- Rear end of a slide-in battery: it completes the quadcopter's tail and locks the battery in.
- Datum: battery case's rear face, middle line and underside; x forward, z up.
- The case is 20.4 mm wide and 8.7 mm high. Two tongues, 5 mm wide and 0.75 mm thick, run back to x = -5.3, flush with its top and underside. Each has an outward barb, 0.5 mm high and 3.4 mm wide, with its square face at x = -3.8.
- The fuselage at the joint is about 27 mm wide, from z = -5 to 13. Its edge lies at x = 3.5 up to 5.5 mm from the middle line, then runs back through x = 1.3 at 7.4 mm to about x = 0.2 at the flanks.
- Its bulkhead has a notch 4.2 mm wide, with its sill at z = -4.0. There the bulkhead spans x = 3.9 to 4.9.
- A thumb must release it with under 10 N; overpressing must not break it.
- An 11.5 g battery in a 1.5 m fall carries 0.17 J.
- 200,000 a year.

The lock has to flex at every battery change, so the cap is PP and the latch is part of it. A tab 8.9 mm wide lies between two slits in the belly. Its tongue passes over the sill and hooks 0.7 mm down behind the bulkhead.

The tab is 1.6 to 1.9 mm thick. Its windows leave two strips, 5.2 mm wide together, and from the gussets at its root to the hook it is 11.1 mm long. They bend most near the root, so they count as 1.83 mm thick throughout: 5.2 x 1.83³ / 12 is 2.7 mm⁴. At 1300 MPa, lifting the hook takes 3 x 1300 x 2.7 x 0.7 / 11.1³, about 5 N at the hook itself, and about 9 N from a thumb 3 mm behind it. The bars between the windows stiffen the tab further and its root gives a little, so the limit of 10 N is close, and this has to be tested; a tab 0.1 mm thinner would take off about 15%. A heel meets the bridge above after about 0.9 mm, before the tab is overbent.

Windows in roof and floor take the case's barbs. The cap is moulded along the craft's length, with one slide above and one below for the windows and latch. Most walls are 0.75 mm.

The model, in CadQuery:

```python
"""Tail cap, in the quadcopter's coordinates: the brief's datum lies at x = -26.5, y = 0, z = 12.3."""

import math
import cadquery as cq

WALL = 0.8  # shells and battery case are PP: ABS fills only from 0.9, and would be too heavy
RIB = 0.8
DRAFT = 1.0
SEAM = 16  # height of the joint between the shells
UP, DOWN = 1, -1
FUSELAGE = [
    (-28, 13.2, (11.0, 24.2, 25.2), (9.2, 8.4, 7.4)),
    (-21, 14.0, (11.6, 25.1, 26.4), (9.6, 7.5, 6.5)),
    (-14, 14.7, (12.1, 26.0, 27.9), (10.0, 6.9, 5.8)),
    (-7, 15.1, (12.5, 26.7, 29.1), (10.3, 6.6, 5.4)),
    (0, 15.3, (12.7, 27.1, 29.9), (10.4, 6.5, 5.2)),
    (7, 15.3, (12.7, 27.0, 30.3), (10.3, 6.5, 5.1)),
    (14, 15.1, (12.4, 26.3, 30.6), (10.0, 6.5, 4.9)),
    (20, 14.5, (11.8, 25.3, 30.5), (9.3, 6.6, 4.7)),
    (25.5, 13.3, (10.6, 24.2, 29.7), (8.3, 6.9, 4.6)),
]
TAIL_SEAM = [(-23, 5.5), (-25.2, 7.4), (-26.8, 16)]  # x, y of the joint with the battery's cap
PLINTH_Z = 29.7
CASE_W = 20.4
CASE_Z0 = 12.3
CASE_Z1 = 21
CASE_X0 = -26.5
CASE_WALL = 0.75
CASE_PLAY = 0.2
CAP_GAP, CAP_X, CAP_FULL = 0.15, (-22, -27), 0.75
CAP = [(6.3, -31.5), (9, -34.3), (12.5, -36), (16, -36.4), (21, -35.7), (26.6, -33.6)]  # z, x of the tail
CAP_END_ROW = (-38, 12, (11.0, 22.9, 23.8), (9.2, 10.0, 9.0))  # carries back and belly on over the cap
CAP_WINDOW_W, CAP_WINDOWS = 3.7, [(-24, -25.6), (-26.4, -29.4), (-30.2, -31.9), (-32.7, -33.7)]  # the belly has the first three
CATCH_WINDOW = CAP_WINDOWS[2]
TAB_HALF, TAB_SLIT, TAB_ROOT, TAB_LINE_Z = 4.45, 0.5, -32.9, 8.45
TAB_TOP, TAB_SLOPE, GUSSET_X, GUSSET_Y = 8.3, 10, -32.6, 3.2  # the tab thickens from 1.6 to 1.9 at its root, and lets go at about 5 N at the hook, 9 N under a thumb
TONGUE_HALF, HEEL_X, LATCH_STOP = 1.6, -22.2, 10.5
TONGUE_Z = 8.4
BARB_X = -21.5
BARB_H = 0.8
TONGUE_TIP = -19.0


def tan(degrees):
    return math.tan(math.radians(degrees))


def both_sides(shape):
    return [shape, shape.mirror("XZ")]


def ruled_loft(*outlines):
    """A straight-sided solid between closed outlines of 3D points."""
    return cq.Solid.makeLoft([cq.Wire.makePolygon(points, close=True) for points in outlines], True)


def behind_seam(gap=0):
    """All that lies behind the joint between the shells and the battery's cap."""
    left = [(x - gap, y - gap / 2) for x, y in TAIL_SEAM]
    halves = []
    for side in (UP, DOWN):
        plans = []
        for rise in (0, SEAM):
            outline = [(x + rise * tan(DRAFT), y + rise * tan(DRAFT) / 2) for x, y in left] + [(-2 * SEAM - 12, left[-1][1])]
            outline += [(x, -y) for x, y in reversed(outline)]
            plans.append([(x, y, SEAM + side * rise) for x, y in outline])
        halves.append(ruled_loft(*plans))
    return cq.Workplane(obj=halves[0]).union(cq.Workplane(obj=halves[1]))


def hull_half_width(x, z):
    """Half the fuselage's width near the tail."""
    (x0, *a), (x1, *b) = FUSELAGE[:2]
    mix = lambda p, q: p + (q - p) * (x - x0) / (x1 - x0)
    k = 1 if z > SEAM else 2
    half, y, h = mix(a[0], b[0]), mix(a[k][0], b[k][0]), abs(mix(a[k][1], b[k][1]) - SEAM)
    return half - (half - y) * (abs(z - SEAM) / h) ** 2


def cap_body(wall=0):
    """The tail, from a little ahead of its joint; with a wall, the room inside it."""
    plans, slabs = [], []
    for k, (z, tail) in enumerate(CAP):
        (za, ta), (zb, tb) = CAP[max(k - 1, 0)], CAP[min(k + 1, len(CAP) - 1)]
        side_wall = wall * math.hypot(1, (hull_half_width(CAP_X[1], zb) - hull_half_width(CAP_X[1], za)) / (zb - za))
        tail += wall * math.hypot(1, (tb - ta) / (zb - za))
        front, flank = (hull_half_width(x, z) - side_wall for x in CAP_X)
        left = [(CAP_X[0], front), (CAP_X[1], flank), (CAP_X[1] + (tail - CAP_X[1]) * CAP_FULL, flank * CAP_FULL)]
        way = cq.Vector(CAP_X[1] - CAP_X[0], flank - front).normalized()
        plan = (
            cq.Workplane("XY", origin=(0, 0, z))
            .spline([*left, (tail, 0), *[(x, -y) for x, y in reversed(left)]], tangents=[(way.x, way.y), (-way.x, way.y)])
            .close()
        )
        plans.append(plan.val())
    for x, _, back, belly in (CAP_END_ROW, *FUSELAGE[:2]):
        wide = FUSELAGE[4][1]
        top, bottom = (
            [(y, middle - s * wall * 1.03 + (crease - middle) * (y / crease_y) ** 2) for y in (-wide, 0, wide)]
            for s, (crease_y, crease, middle) in ((UP, back), (DOWN, belly))
        )
        slab = (
            cq.Workplane("YZ", origin=(x, 0, 0))
            .moveTo(*top[0])
            .threePointArc(top[1], top[2])
            .lineTo(*bottom[2])
            .threePointArc(bottom[1], bottom[0])
            .close()
        )
        slabs.append(slab.val())
    return cq.Workplane(obj=cq.Solid.makeLoft(plans)).intersect(cq.Workplane(obj=cq.Solid.makeLoft(slabs)))


def rectangle(y0, y1, z0, z1):
    return [(y0, z0), (y1, z0), (y1, z1), (y0, z1)]


def drafted(outline, length):
    """A right-angled, counterclockwise outline, grown by the draft over a length."""
    grow = abs(length) * tan(DRAFT * 0.6)
    before, after = outline[-1:] + outline[:-1], outline[1:] + outline[:1]
    return [
        (u + math.copysign(grow, vb - va), v + math.copysign(grow, ua - ub))
        for (ua, va), (u, v), (ub, vb) in zip(before, outline, after)
    ]


def cap_windows(windows, floor, mouth):
    """A strip of windows in the cap's back or belly, drafted from their floor to their mouth."""
    strip = []
    for front, rear in windows:
        outline = rectangle(rear, front, -CAP_WINDOW_W / 2, CAP_WINDOW_W / 2)
        strip.append(ruled_loft([(x, y, floor) for x, y in outline], [(x, y, mouth) for x, y in drafted(outline, mouth - floor)]))
    return strip


def cap_openings(side):
    """The windows of the cap's back or belly; the third goes through, for a tongue of the case to snap into."""
    floor, through, mouth = (CASE_Z1 + WALL, CASE_Z1 - 0.2, PLINTH_Z) if side == UP else (LATCH_STOP + 0.3, CASE_Z0 + 0.2, CAP[0][0] - 1)
    blind = [window for window in (CAP_WINDOWS if side == UP else CAP_WINDOWS[:3]) if window != CATCH_WINDOW]
    return cap_windows(blind, floor, mouth) + cap_windows([CATCH_WINDOW], through, mouth)


def latch_slits():
    """The slits beside the tab, and the shallow line that joins their ends."""
    bottom = cq.Workplane("XY", origin=(0, 0, CAP[0][0] - 1))
    slits = (
        bottom.pushPoints([((TAB_ROOT + CAP_X[0]) / 2, s * (TAB_HALF + TAB_SLIT / 2)) for s in (1, -1)])
        .rect(CAP_X[0] - TAB_ROOT, TAB_SLIT)
        .extrude(LATCH_STOP + 1 - CAP[0][0])
    )
    line = cq.Workplane("XY", origin=(TAB_ROOT, 0, CAP[0][0] - 1)).box(
        TAB_SLIT, 2 * TAB_HALF, TAB_LINE_Z + 1 - CAP[0][0], centered=(False, True, False)
    )
    return slits.union(line)


def lengthwise(outline, x0, x1):
    """A rib along the craft, of the given y, z outline at its free end x0, drafted toward x1."""
    return ruled_loft([(x0, y, z) for y, z in outline], [(x1, y, z) for y, z in drafted(outline, x1 - x0)])


def make_tail_cap():
    front, back, far = CAP_X[0], CAP[3][1], FUSELAGE[4][1]
    spine, seat, belly = CAP_WINDOW_W / 2 + WALL, CASE_PLAY / 2, CAP[0][0]
    inner, deck, tongue_top = TAB_HALF + TAB_SLIT + 0.3, CASE_Z0 - seat, TONGUE_Z + WALL
    bridge = [(inner + RIB, belly), (inner + RIB, deck), (-inner - RIB, deck), (-inner - RIB, belly), (-inner, belly), (-inner, deck - RIB), (inner, deck - RIB), (inner, belly)]

    hollow = cap_body(CASE_WALL)
    hollow = hollow.cut(lengthwise(rectangle(-spine, spine, CASE_Z1 + seat, PLINTH_Z), front, back))  # round the upper windows; it sits on the lid
    hollow = hollow.cut(lengthwise(bridge, front, back))  # over the tab; the tray sits on it
    tab = (  # the tab is thicker than the wall
        cq.Workplane("XZ")
        .polyline([(front, belly), (front, TAB_TOP), (back, TAB_TOP + (front - back) * tan(TAB_SLOPE)), (back, belly)])
        .close()
        .extrude(inner + RIB / 2, both=True)
    )
    hollow = hollow.cut(tab)
    for half, top in ((TONGUE_HALF, tongue_top), (RIB / 2, LATCH_STOP)):  # tongue and heel run on between the windows, so that the core draws
        hollow = hollow.cut(lengthwise(rectangle(-half, half, belly, top), front, back))
    for y in (-GUSSET_Y, 0, GUSSET_Y):  # gussets clamp the tab's root to the bridge
        hollow = hollow.cut(lengthwise(rectangle(y - RIB / 2, y + RIB / 2, belly, deck - RIB / 2), GUSSET_X, back))
    for stop in both_sides(lengthwise(rectangle(CASE_W / 2 - 2.5, far, SEAM - WALL / 2, SEAM + WALL / 2), CASE_X0, back)):
        hollow = hollow.cut(stop)

    cap = cap_body().cut(hollow).intersect(behind_seam(CAP_GAP))
    # The latch: a tab between two slits, whose tongue hooks behind the lower shell's sill; its heel meets the bridge before the tab is overbent
    root = CAP_WINDOWS[0][0] + 0.3
    tongue = (
        cq.Workplane("XZ")
        .polyline([(root, TONGUE_Z), (BARB_X, TONGUE_Z), (BARB_X, TONGUE_Z - BARB_H), (BARB_X + 0.8, TONGUE_Z - BARB_H), (TONGUE_TIP, TONGUE_Z + 0.1), (TONGUE_TIP, tongue_top), (root, tongue_top)])
        .close()
        .extrude(TONGUE_HALF, both=True)
    )
    heel = (
        cq.Workplane("XZ")
        .polyline([(root, tongue_top), (TONGUE_TIP - 0.3, tongue_top), (HEEL_X, LATCH_STOP), (root, LATCH_STOP)])
        .close()
        .extrude(RIB / 2, both=True)
    )
    cap = cap.union(tongue).union(heel)
    for opening in [*cap_openings(UP), *cap_openings(DOWN), latch_slits()]:
        cap = cap.cut(opening)
    return cap


result = make_tail_cap()
```
